- Carries the motor's speed controller and a voltage regulator inside an aircraft fuselage.
- Datum: the point midway between two upright 6 mm frames, whose facing sides are 84 apart; x runs aft, y to the right.
- Each frame has two slots for it, 24.15 wide and 4.3 high, centred at y = -50 and +50. Another tray uses the far half of the front frame's slots.
- Controller: 76 x 48 x 28, 155 g, centred on the datum, held by two 10 mm straps that must be replaceable. A cooling fan, 40 x 40 x 10, sits on the middle of its top, and the straps must stay clear of it.
- Regulator: 55 x 26, 36 g, centred at y = -50, held by adhesive tape.
- Two 5 mm power leads come up from below at y = 60, x = -8 and +18. A pair of 1.6 mm leads comes up at y = -73, x = 17.
- The fuselage wall leaves about 98 each side of centre.
- Landing shock: 7 g.
- Yearly need: 150.

The load is small: 0.19 kg at 7 g is 13 N. A 3 mm birch plywood plate carries that easily, bonds to the frames and comes off the laser with every slot cut.

The plate is 84 x 176 and fills the gap between the frames. Four tabs, 24 wide, reach 2.9 into the 6 mm frames, so the neighbouring tray can use the other half of the front slots.

Four slots of 10.3 x 4.3 stand at x = ±28 and y = ±25, right at the controller's sides. The straps pass down there, grip it tightly and can be changed without touching the glued plate. Two long slots, 56 x 9, lie at y = 60 and y = -73. They pass the 5 mm leads with room to spare, and their length lets the leads shift fore and aft during wiring.

CAD program (CadQuery, mm):

```python
"""Power tray."""

import cadquery as cq

PLY, THICK_PLY = 3, 6
GEAR_FRAME_X = 830
REAR_FRAME_X = 920
TAB = 24
SLOT_PLAY = 0.15
NARROWEST_SLOT = 4.3
TRAY_WIDE = 176
TRAY_TAB_Y = 50
TIE_PITCH = 56
TIE_WIDE = 10
POWER_SLOT_Y = 60
REGULATOR_SLOT_Y = -73
CONTROLLER = (76, 48, 28)

GEAR_ROOM = REAR_FRAME_X - GEAR_FRAME_X - THICK_PLY

# A plate between two frames, centred; its tabs go half way into them.
result = (
    cq.Workplane("XY")
    .rect(GEAR_ROOM, TRAY_WIDE)
    .extrude(PLY)
    .pushPoints([(0, -TRAY_TAB_Y), (0, TRAY_TAB_Y)])
    .rect(GEAR_ROOM + THICK_PLY - 0.2, TAB)
    .extrude(PLY)
    .faces(">Z")
    .workplane(origin=(0, 0, 0))
    .pushPoints([(0, REGULATOR_SLOT_Y), (0, POWER_SLOT_Y)])
    .slot2D(56, 9)
    .cutThruAll()
    .rarray(TIE_PITCH, CONTROLLER[1] + 2, 2, 2)
    .rect(TIE_WIDE + 2 * SLOT_PLAY, NARROWEST_SLOT)
    .cutThruAll()
)
```
